One of the bars that carry grippers along a row of six; 1,200 a year.

- Datum: middle of the bar at the rods' level; x across the row, y up.
- Four 5 mm rods at x = ±15.5 and ±36. This bar rides on those at 36 and −15.5 with one 5 × 10 × 15 ball bush each; both bushes may stand out on one side only.
- Neighbours close to 11.6 mm, centre to centre. Their 10 mm bushes, on the other two rods, reach up to 4.5 mm into this bar from either side.
- Gripper face at y = 12: M4 at x = 0 and ±46.5, 4 H7 dowel holes at ±23.25.
- Cam follower underneath, seated at y = −15.5: 4 h6 shank 4 mm long, then M4 to 8 mm. It passes a 12 mm slot in a deck whose top is at y = −13.
- Loads: 0.5 kg at 3 g, 20 N along the row, 233 N at the follower in a jam.

The closing distance sets the thickness: 10 mm leaves 1.6 mm between bars at the worst. A 15 mm bush can't hide in that, so 9 mm of it sits in the bar against a 1 mm lip and 6 mm stands out. On the other two rods, 12 mm holes let the neighbours' bushes in with 1 mm all round. Even with one from each side there is about 1 mm left between them.

The bar is 102 mm long for the M4 holes at ±46.5, and 24 mm high, which leaves 6 mm above and below the large holes. A lug 10 mm wide and 3.5 high reaches into the slot with 1 mm each side and brings the follower's seat to its level. The shank sits in a reamed bore, so the thread only clamps.

Bush seats are 10.02 mm, for bonding. A press fit would squeeze these thin sleeves, and bonded ones can line up on the rods while the compound sets.

Aluminium 6061-T6 keeps the moving mass low, and everything is milled, bored and reamed from flat bar.

The model, in build123d:

```python
"""Outer slider."""

import math
from build123d import *

THREAD_PITCH = {2: 0.4, 3: 0.5, 4: 0.7, 5: 0.8}
RUN_OUT = 2  # pitches of drilled hole under a thread
POINT_ANGLE = 140
LEAD_IN = 0.3
SLIP = 0.02  # a hole that a bought pin, rod or ring slides into is this much larger
DOWEL_D = 4
WIDTH = 102
ROD_OUTER, ROD_INNER = 36, 15.5
RODS = (ROD_OUTER, ROD_INNER, -ROD_INNER, -ROD_OUTER)  # from +x to -x
BUSH_D, BUSH_L, BUSH_OUT = 10, 15, 6
BUSH_SEAT_D = BUSH_D + SLIP  # the bushes are bonded, and line up on the rods as the compound sets
BUSH_LIP_D, PASS_D = 8, 12  # the lip that a bush is pushed to; the hole that takes a neighbour's bush
SLIDER_T, SLIDER_H = 10, 24
TOOL_STEP = 23.25
TOOL_THREADS, TOOL_DOWELS = (-2 * TOOL_STEP, 0, 2 * TOOL_STEP), (-TOOL_STEP, TOOL_STEP)
TOOL_THREAD_DEPTH, TOOL_DOWEL_DEPTH = 8, 5
LUG_W, LUG_H = 10, 3.5  # reaches into the slot and carries the follower
LUG_BORE_D, LUG_BORE_L, LUG_THREAD = 4.01, 4.3, 9.5  # 4 H7 for the follower's ground shank, and M4 beyond it
OUTER_SEATS = RODS[0::2]
STUD_D = 4


def turned(*outline):
    """The solid of an outline of (radius, z) points turned about Z."""
    with BuildPart() as solid:
        with BuildSketch(Plane.XZ):
            Polygon(*outline, align=None)
        revolve(axis=Axis.Z)
    return solid.part


def on_face(normal, points):
    """Places for holes that enter a face with this outward normal."""
    return Locations(*[Plane(point, z_dir=normal) for point in points])


def on_front(z, points):
    return on_face((0, 0, 1), [(x, y, z) for x, y in points])


def point_of(d):
    """Length of a drill's point."""
    return d / 2 / math.tan(math.radians(POINT_ANGLE / 2))


def hole(d, *further):
    """Cuts a hole with a chamfered mouth; further: its outline on from there, as (radius, z)."""
    add(turned((0, 0), (d / 2 + LEAD_IN, 0), (d / 2, -LEAD_IN), *further), mode=Mode.SUBTRACT)


def blind(d, depth, drill, drilled):
    hole(d, (d / 2, -depth), (drill / 2, -depth), (drill / 2, -drilled), (0, -drilled - point_of(drill)))


def tap_drill(m, depth):
    """Diameter and depth of the drilled hole for a thread."""
    return m - THREAD_PITCH[m], depth + RUN_OUT * THREAD_PITCH[m]


def ream_drill(d, depth):
    """Diameter and depth of the drilled hole for a reamed one."""
    return round(d - 0.2, 1), depth + 0.6


def tapped(m, depth):
    blind(m, depth, *tap_drill(m, depth))


def reamed(d, depth):
    blind(d, depth, *ream_drill(d, depth))


seats = OUTER_SEATS

with BuildPart() as bar:
    Box(WIDTH, SLIDER_H, SLIDER_T)
    with Locations((0, -SLIDER_H / 2 - LUG_H / 2, 0)):
        Box(LUG_W, LUG_H, SLIDER_T)
    chamfer(bar.edges().group_by(Axis.Y)[-1], LEAD_IN)
    with on_front(SLIDER_T / 2, [(x, 0) for x in seats]):
        hole(BUSH_SEAT_D, (BUSH_SEAT_D / 2, BUSH_OUT - BUSH_L), (BUSH_LIP_D / 2, BUSH_OUT - BUSH_L), (BUSH_LIP_D / 2, -SLIDER_T), (0, -SLIDER_T))
    with on_front(SLIDER_T / 2, [(x, 0) for x in RODS if x not in seats]):
        hole(PASS_D, (PASS_D / 2, -SLIDER_T), (0, -SLIDER_T))
    with on_face((0, 1, 0), [(x, SLIDER_H / 2, 0) for x in TOOL_THREADS]):  # tool face: three M4 and two 4 H7
        tapped(4, TOOL_THREAD_DEPTH)
    with on_face((0, 1, 0), [(x, SLIDER_H / 2, 0) for x in TOOL_DOWELS]):
        reamed(DOWEL_D, TOOL_DOWEL_DEPTH)
    with on_face((0, -1, 0), [(0, -SLIDER_H / 2 - LUG_H, 0)]):
        tapped(STUD_D, LUG_THREAD)
        hole(LUG_BORE_D, (LUG_BORE_D / 2, -LUG_BORE_L), (0, -LUG_BORE_L))

result = bar.part
```
